This plate stands behind the idler wheel of a band saw and carries the slide that tensions the band.

Datum: the idler's axis with the band taut; x toward the other wheel, s up, w forward from the band's middle.

- Joins a frame tube whose rear face lies at w = -35, from s = 234 to 374 and from x = -199 onward, and to a side plate at x = 208 to 220, s = -105 to 165.
- The wheel's hub reaches back to w = -30.
- A 50 mm axle passes through. It moves 16 mm toward +x and 12 mm toward -x, and must stop there.
- Two slide rails, 28 mm thick, bolt on behind with M10 x 40 screws at x = -100, -20 and 60, s = ±76.
- An M12 sensor at x = 0, s = 127; a 16 mm cable bush at x = 133, s = 262.
- A screw lug, 90 mm wide, stands behind it at x = -220 to -190. Two stiffeners stand behind it at s = ±112.
- Band pull: 11 kN toward +x at w = 0.
- 300 a year.

The plate ties the slide, screw lug, tube and side plate together, so one flat laser-cut blank keeps them in place for welding. S235 suits that.

It is 15 mm thick. The rail screws reach 12 mm into it, more than one M10 diameter. Its front face at w = -35 seats on the tube and clears the hub by 5 mm.

The axle's slot is 78 x 52 mm, centred at x = 2. With a 50 mm axle its round ends stop the slide at +16 and -12, so no separate stops are needed.

The outline spans x = -224 to 220 and s = -243 to 350. It overlaps the tube by 116 mm for the weld, and its lower corners are cut off.

The pull acts 42.5 mm in front of the plate's middle: 0.47 kN m. Spread over the height left beside the slot that is 23 N/mm², but the slide loads the plate locally, which is why the stiffeners stand close to it.

CAD program (FreeCAD, mm):

```python
"""Idler plate. x runs from the middle of the saw, so the idler's axis lies at x = -543; y is s and z is w."""

import math
import FreeCAD as App
import Part
from FreeCAD import Vector

BAND_L = 3505
BAND_T = 0.9
WHEEL_D = 400
BAND_R = (WHEEL_D + BAND_T) / 2
CENTRES = round((BAND_L - 2 * math.pi * BAND_R) / 2)
DRIVE_X = 580
IDLER_X = DRIVE_X - CENTRES
PLATE_W0, PLATE_W1, PLATE_TOP, PLATE_KNEE, PLATE_LOW = -50, -35, 350, -160, -243
LEFT_END = -767
CORNER = 76
TUBE_S0 = 234
TUBE_INSET = 25
LEFT_SIDE = -323
SENSOR_AT = (IDLER_X, 127)
TAKE_UP = 12
SLACKEN = 16
RAIL_SCREWS = (-100, -20, 60)
RAIL_S = 76
AXLE_D = 50
BUSH_D, BUSHES = 16, {"left": (-410, 262), "right": (440, 262)}  # leads pass through the frame's tube


def prism(corners, start, end):
    """An outline of corners (u, v), extruded."""
    points = [Vector(u, v, start) for u, v in corners]
    outline = Part.makePolygon(points + points[:1])
    return Part.Face(outline).extrude(Vector(0, 0, end - start))


def holes(places, d, start, end):
    return [Part.makeCylinder(d / 2, end - start, Vector(x, y, start)) for x, y in places]


def slot(place, length, width, start, end):
    x, y = place
    r = width / 2
    h = length / 2 - r
    a, b = Vector(x - h, y - r, start), Vector(x + h, y - r, start)
    c, d = Vector(x + h, y + r, start), Vector(x - h, y + r, start)
    outline = Part.Wire([
        Part.LineSegment(a, b).toShape(),
        Part.Arc(b, Vector(x + h + r, y, start), c).toShape(),
        Part.LineSegment(c, d).toShape(),
        Part.Arc(d, Vector(x - h - r, y, start), a).toShape(),
    ])
    return Part.Face(outline).extrude(Vector(0, 0, end - start))


def plate_edge(end):
    """The outer edge of the plate behind a wheel, from the tube round to the bottom."""
    out = math.copysign(1, end)
    return [(end - out * TUBE_INSET, TUBE_S0), (end, TUBE_S0), (end, PLATE_KNEE), (end - out * CORNER, PLATE_LOW)]


edge, span = plate_edge(LEFT_END), (PLATE_W0, PLATE_W1)
plate = prism([(LEFT_SIDE, PLATE_TOP), (edge[0][0], PLATE_TOP), *edge, (LEFT_SIDE - 55, PLATE_LOW), (LEFT_SIDE, PLATE_KNEE)], *span)
cuts = [slot((IDLER_X + (SLACKEN - TAKE_UP) / 2, 0), AXLE_D + SLACKEN + TAKE_UP, AXLE_D + 2, *span)]  # its ends stop the axle
cuts += holes([(IDLER_X + x, s) for x in RAIL_SCREWS for s in (-RAIL_S, RAIL_S)], 10, *span)
cuts += holes([BUSHES["left"]], BUSH_D + 1, *span)
cuts += holes([SENSOR_AT], 12, *span)

result = plate.cut(cuts)
Part.show(result)
```
